This output shaft carries 18 N·m, and 24 for a moment, from a worm wheel to the next link of a slow robot arm; four are needed a year. Two of the four stand upright at an arm's foot, where the arm's overhang also bends them with 23 N·m, and briefly 28. Measured along the shaft from the wheel's middle, forward being minus, it takes a 15 × 28 × 7 bearing from -12.5 to -5.5, a 0.5 mm shim, the 10 mm wide wheel (bore a 16 mm hexagon, with a 19 mm pilot 3 mm deep at its back), a 20 × 32 × 7 bearing from 7 to 14, a 20 mm lip seal from 16 to 19, and from 19.5 a clamped hub with a 16 mm bore 12 mm deep and a 5 × 5 × 10 key. A 6 × 2.5 mm magnet sits flush in the front end for an angle sensor, the preload pushes the rear bearing forward, and the air is dusty.

Everything slides on from one end or the other, so the diameters step down both ways from a collar. The collar is 22.5 mm across and 2 mm wide. The wheel bears on its front and the rear bearing on its back, so the preload passes straight through.

I turn the shaft from stainless 303, mill the hexagon and keyway, and grind the seats. The steel doesn't rust under the seal, and it is hardly magnetic, so it leaves the magnet's field alone.

The wheel is centred by an 18.98 mm pilot. The hexagon, 15.92 mm across flats, only drives it, and retaining compound fills the play. The journals are 15.005 and 20.005 mm, a light press fit.

The hub's end is 15.98 mm, so that the link slides on. Its keyway is 4.98 mm wide and holds the key. An 8 mm bore from this end saves about 13 g and leaves 1 mm under the keyway. At 28 N·m the arm's overhang bends this section to about 100 MPa, roughly half the yield point of annealed 303.

The model, in OpenSCAD:

```openscad
// Short shaft.

$fn = 96;
eps = 0.01;

GAP = 0.5;  // between a housing and the link that it turns
LEAD_IN = 0.3;
PILOT_PLAY = 0.02;
DRILL_POINT = 140;
WHEEL_W = 10;
HEX_AF = 16;
HEX_CORNER_D = 18.2;
HEX_PLAY = 0.08;
WHEEL_PILOT_D = 19;  // centres the wheel; the hexagon only drives it
WHEEL_PILOT_L = 3;
FRONT_BEARING = [15, 28, 7];
REAR_BEARING = [20, 32, 7];
JOURNAL_PRESS = 0.005;
FRONT_SEAT = -12.5;  // outer face of the front bearing, from the wheel's middle
RING_W = 5;
STUB_D = 16;
SHORT_STUB = 12;
SHAFT_COLLAR_D = 22.5;
SHAFT_BORE_D = 8;
// DIN 6885 A; the shaft's keyway is P9
KEY_W = 5;
KEY_L = 10;
KEY_SINK = 3;
KEY_PRESS = 0.02;
SHORT_BACK = 19;
MAGNET_D = 6;
MAGNET_H = 2.5;
GLUE_PLAY = 0.05;

function point_of(d) = d / 2 / tan(DRILL_POINT / 2);

module drilled(d, depth) {
    rotate_extrude()
        polygon([[0, eps], [d / 2, eps], [d / 2, -depth], [0, -depth - point_of(d)]]);
}

// The inner face of the rear bearing.
function rear_seat(back) = back - RING_W - REAR_BEARING[2];

HEX_FRONT = GAP - WHEEL_W / 2;
HEX_BACK = WHEEL_W / 2 - WHEEL_PILOT_L + LEAD_IN;
SHAFT_PILOT_D = WHEEL_PILOT_D - PILOT_PLAY;

module shaft_profile(back, stub_l) {
    journal = (REAR_BEARING[0] + JOURNAL_PRESS) / 2;
    front = (FRONT_BEARING[0] + JOURNAL_PRESS) / 2;
    stub = (STUB_D - PILOT_PLAY) / 2;
    shoulder = back + GAP;
    hex_edge = 1;
    stub_edge = 0.5;
    polygon([
        [0, FRONT_SEAT],
        [front - LEAD_IN, FRONT_SEAT],
        [front, FRONT_SEAT + LEAD_IN],
        [front, HEX_FRONT],
        [HEX_CORNER_D / 2 - hex_edge, HEX_FRONT],
        [HEX_CORNER_D / 2, HEX_FRONT + hex_edge],
        [HEX_CORNER_D / 2, HEX_BACK],
        [SHAFT_PILOT_D / 2, HEX_BACK + LEAD_IN],
        [SHAFT_PILOT_D / 2, WHEEL_W / 2],
        [SHAFT_COLLAR_D / 2, WHEEL_W / 2],
        [SHAFT_COLLAR_D / 2, rear_seat(back)],
        [journal, rear_seat(back)],
        [journal, shoulder - LEAD_IN],
        [journal - LEAD_IN, shoulder],
        [stub, shoulder],
        [stub, shoulder + stub_l - stub_edge],
        [stub - stub_edge, shoulder + stub_l],
        [0, shoulder + stub_l]
    ]);
}

module wheel_seat() {
    circle((HEX_AF - HEX_PLAY) / 2 / cos(30), $fn = 6);
}

// Moves to the floor of the stub's keyway.
module key_seat(back, stub_l) {
    translate([STUB_D / 2 - KEY_SINK, 0, back + GAP + stub_l / 2])
        rotate([0, 90, 0])
            children();
}

module key_outline(grip = 0) {
    w = KEY_W - grip;
    hull()
        for (side = [-1, 1])
            translate([side * (KEY_L - w) / 2, 0])
                circle(d = w);
}

back = SHORT_BACK;
stub_l = SHORT_STUB;

end = back + GAP + stub_l;

difference() {
    rotate_extrude()
        shaft_profile(back, stub_l);

    translate([0, 0, HEX_FRONT - eps])
        linear_extrude(HEX_BACK - HEX_FRONT + eps)
            difference() {
                circle(d = SHAFT_COLLAR_D);
                wheel_seat();
            }

    translate([0, 0, FRONT_SEAT - eps])
        cylinder(h = MAGNET_H + eps, d = MAGNET_D + GLUE_PLAY);

    translate([0, 0, end])
        drilled(SHAFT_BORE_D, end);

    key_seat(back, stub_l)
        linear_extrude(KEY_W)
            key_outline(KEY_PRESS);
}
```
